On a small drone's rotor, two blades swing on a hub that is pushed onto a flat of the shaft. This part closes the blade hinges and must also stop thrust from pulling the hub off. It goes on last, from above, with shaft and blades in place.

Datum: rotor axis, at the top face of the hub's posts; z up, in mm.

- Posts: 3.1 diameter at x ±6, each with a pilot for a 1.4 screw.
- Blade eyes: 6.4 across, round the posts, just below z 0; they must not lift off.
- Shaft: 1.46 diameter, with a 0.9 neck from z −0.05 to 1.15 and a head above it to z 1.95. The flat runs up the +x side, 0.5 from the axis.
- Peak thrust 0.5 N, up to 8,440 rpm.
- 400,000 a year.

The shaft already has a head and a neck, so the cap can lock to them without another piece. It has a keyhole: a 1.7 mm eye, 1.6 mm off the axis, passes over the head, and a 1.0 mm slot then slides round the neck. Once slid home, its two screw holes meet the posts, and the screws keep it from sliding back.

Thrust presses the cap up against the head. They overlap on about 0.6 mm², so 0.5 N makes less than 1 MPa, and ABS is enough.

The plate is 1.1 mm thick, which leaves 0.1 mm in the 1.2 mm neck. Its outline is a round-ended bar, 18.6 × 6.6 mm, just wider than the blade eyes it holds down. A 0.2 mm chamfer breaks the upper edge. At this number it is injection moulded, and every hole runs straight through, so no slides are needed.

The part in FreeCAD (millimetres):

```python
"""Hub cap. Its underside, z 0 in the brief, lies at HUB_CAP_Z = 17.95 here."""

import math
import FreeCAD as App
import Part
from FreeCAD import Vector

CLEAR_D = 1.6
SHAFT_NECK_D = 0.9
HUB_PLATE_Z = (15.1, 16.1)
HUB_GAP = 1.85
HUB_W = 6.6
HUB_CAP_T = 1.1
HUB_CAP_Z = HUB_PLATE_Z[1] + HUB_GAP
KEYHOLE = (1.7, 1.6)
HINGE_R = 6.0


def slot(x0, r0, x1, r1, z, height):
    """Slot along x, 2 * r0 wide, with a round end r0 about x0 and a round end r1 >= r0 about x1."""
    neck = x1 - math.sqrt(r1**2 - r0**2)
    a, b = Vector(x0, -r0, z), Vector(neck, -r0, z)
    c, d = Vector(neck, r0, z), Vector(x0, r0, z)
    outline = Part.Wire([
        Part.LineSegment(a, b).toShape(),
        Part.Arc(b, Vector(x1 + r1, 0, z), c).toShape(),
        Part.LineSegment(c, d).toShape(),
        Part.Arc(d, Vector(x0 - r0, 0, z), a).toShape(),
    ])
    return Part.Face(outline).extrude(Vector(0, 0, height))


def bore(shape, places, d, z0, z1):
    for x, y in places:
        shape = shape.cut(Part.makeCylinder(d / 2, z1 - z0, Vector(x, y, z0)))
    return shape


HINGES = [(-HINGE_R, 0), (HINGE_R, 0)]

cap = slot(-HINGE_R, HUB_W / 2, HINGE_R, HUB_W / 2, HUB_CAP_Z, HUB_CAP_T)
top_edges = [e for e in cap.Edges if abs(e.CenterOfMass.z - HUB_CAP_Z - HUB_CAP_T) < 1e-4]
cap = cap.makeChamfer(0.2, top_edges)
cap = bore(cap, HINGES, CLEAR_D, HUB_CAP_Z - 1, HUB_CAP_Z + 2)
# the keyhole passes the shaft's head and slides under it; the screws keep it there
cap = cap.cut(slot(0, (SHAFT_NECK_D + 0.1) / 2, KEYHOLE[1], KEYHOLE[0] / 2, HUB_CAP_Z - 1, HUB_CAP_T + 2))

result = cap
Part.show(result)
```
